This hub passes a gearmotor's torque to the moulded acetal wheel of a robot's track. The datum is the end of the motor's steel shaft, which is 3.98 mm across and has a flat, 3.5 mm over, along its last 8 mm. The hub sits within that length, inside a wheel boss 19.2 mm across that can be moulded to suit it. The motor may stall at 0.5 N m, in either direction. The motor's screws lie behind the wheel, so the wheel must slide off the shaft once a single fastener is loosened. The only way to that fastener is a radial hole of 3.2 mm through the wheel, 4 mm from the datum. Yearly need: 4,000, two for each robot.

Without a hub the shaft's flat would press straight on the acetal: 500 N mm / (1.3 x 8 x 0.66 mm) is about 70 MPa, more than the plastic bears. A metal hexagon spreads the torque. At 14 mm across flats and 8 mm long it has six half-faces of 4 x 8 mm at a 2 mm lever, and even with its corners chamfered the pressure falls to about 1.6 MPa.

Hexagon bar of 6061 gives this shape with no milling. It is sawn, faced, chamfered and reamed to 4 mm. The corners are chamfered by 1.3 mm at both ends, so that the hub starts easily in its socket, which is moulded 0.08 mm tight.

One face has an M3 thread, 4 mm from the end, in line with the wheel's radial hole. An 8 mm set screw bears there on the shaft's flat. Its outer end then stands at 9.5 mm radius, still within the wheel's boss, so the same screw also keeps the wheel on the hub. Loosen it, and both slide off together.

The part in CadQuery (millimetres):

```python
"""Drive hub."""

import math

import cadquery as cq

M3 = 3
HUB_L = 8
HUB_FLATS = 14
SHAFT_D = 4


def half_section(points):
    """Radii and heights, to be revolved about z."""
    return cq.Workplane("XZ").polyline(points).close()


HUB_CHAMFER, HUB_FACE_R, HUB_CORNER = 0.4, HUB_FLATS / 2 - 0.2, 1.4

end = [(SHAFT_D / 2, HUB_CHAMFER), (SHAFT_D / 2 + HUB_CHAMFER, 0), (HUB_FACE_R, 0), (HUB_FACE_R + HUB_CORNER, HUB_CORNER)]
hub = (
    cq.Workplane("XY")
    .polygon(6, HUB_FLATS / math.cos(math.pi / 6))
    .extrude(HUB_L)
    .intersect(half_section([*end, *[(r, HUB_L - z) for r, z in end[::-1]]]).revolve(360, (0, 0), (0, 1)))
    .cut(cq.Workplane("XZ", origin=(0, 0, HUB_L / 2)).circle(M3 / 2).extrude(-HUB_FLATS))
)

result = hub
```
